At the tip of each leg of a pallet truck, a caster swivels in a crossed roller ring, and this part holds the ring in the leg. The ring is 95 mm outside and 15 high, with eight M4 screws from below on an 83 mm circle; its inner ring, 66 mm across at the top, turns with a 44 mm cap above it. Heights count from the ring's lower face: the leg's mounting plate has its underside at 4.5 mm and a 102.4 mm hole, and a sheet cover passes at 21 mm. The leg's bars stand 126.6 mm apart. The wheels push up with 3.4 kN, up to 40 mm off the axis. Make 400 a year.

The load pushes upward, so the housing goes into the plate from below and its flange is pressed home. The wheel force acts at most 40 mm off the axis, inside the flange's inner edge at 51 mm, so this load can't tip the housing out of the plate. Its moment of 3.4 kN x 40 mm = 136 N m still tends to lift the flange's far side, and pulls on a screw there with at most 4 x 136 N m / (4 x 112 mm) - 3.4 kN / 4 = 0.36 kN, far below the 3 kN or so to which an M4 is tightened. Four countersunk M4 screws are then enough, and they lie flush above the wheels.

It is a cup turned from thick C45 tube:

- flange 123 across, 1.8 mm clear of each bar, and 4.5 thick, so it ends level with the ring
- body 102 across, with a 3.5 mm wall round the 95 mm seat
- roof 5 mm thick, which gives the ring's M4 screws seven turns, and total height 20, 1 mm under the cover

A 70 mm opening in the roof clears the turning inner ring by 2 mm and lets the cap through. Both bolt circles are cut on the mill afterwards.

The part in build123d (millimetres):

```python
"""Swivel housing."""

import math
from build123d import *

Z = Vector(0, 0, 1)
HIGH = (Align.CENTER, Align.CENTER, Align.MAX)
CUT = Mode.SUBTRACT
LEAD_IN = 0.5
CLEARANCE = {3: 3.4, 4: 4.5, 5: 5.5, 6: 6.6, 8: 9}
SWIVEL_D = 95
SWIVEL_H = 15
SWIVEL_PCD = 83
CUP_D, CUP_H, CUP_BORE, CUP_FLANGE, CUP_PCD = 102, 20, 70, (123, 4.5), 112  # the swivel housing


def on(point, z_dir=Z, x_dir=None):
    """A place at the point whose z axis is z_dir."""
    return (Plane(point, x_dir, z_dir) if x_dir else Plane(point, z_dir=z_dir)).location


def ring(pcd, count, first=0):
    return [(pcd / 2 * math.cos(a), pcd / 2 * math.sin(a)) for a in (math.radians(first + k * 360 / count) for k in range(count))]


def outline(points):
    """A polygon; a third number rounds that corner."""
    with BuildSketch() as shape:
        with BuildLine():
            Polyline(*[p[:2] for p in points], close=True)
        make_face()
        for x, y, radius in (p for p in points if len(p) == 3):
            fillet(shape.vertices().sort_by_distance((x, y, 0))[0], radius)
    face = shape.face()
    return face if face.normal_at().Z > 0 else -face


def drilled(d, depth, places):
    with Locations(*places):
        Cylinder(d / 2, depth, align=HIGH, mode=CUT)


def countersunk(d, depth, places):
    """For an ISO 10642 screw."""
    drilled(CLEARANCE[d], depth, places)
    with Locations(*places):
        Cone(d / 2, 1.12 * d, 0.62 * d, align=HIGH, mode=CUT)


def turned(profile, mode=Mode.ADD):
    """Revolves a profile of (radius, z) about z."""
    revolve(Plane.XZ * outline(profile), Axis.Z, mode=mode)


def swivel_screws():
    return ring(SWIVEL_PCD, 8, 22.5)


def cup_screws():
    return ring(CUP_PCD, 4, 45)


r, seat, bore, flange, thick = CUP_D / 2, SWIVEL_D / 2, CUP_BORE / 2, CUP_FLANGE[0] / 2, CUP_FLANGE[1]
outside = [(flange, 0), (flange, thick), (r, thick), (r, CUP_H - LEAD_IN), (r - LEAD_IN, CUP_H)]
with BuildPart() as cup:  # goes into the caster mount from below, so the load presses its flange home
    turned([*outside, (bore, CUP_H), (bore, SWIVEL_H), (seat, SWIVEL_H), (seat, LEAD_IN), (seat + LEAD_IN, 0)])
    drilled(4, CUP_H - SWIVEL_H, [(x, y, CUP_H) for x, y in swivel_screws()])
    countersunk(4, thick, [on((x, y, 0), -Z) for x, y in cup_screws()])

result = cup.part
```
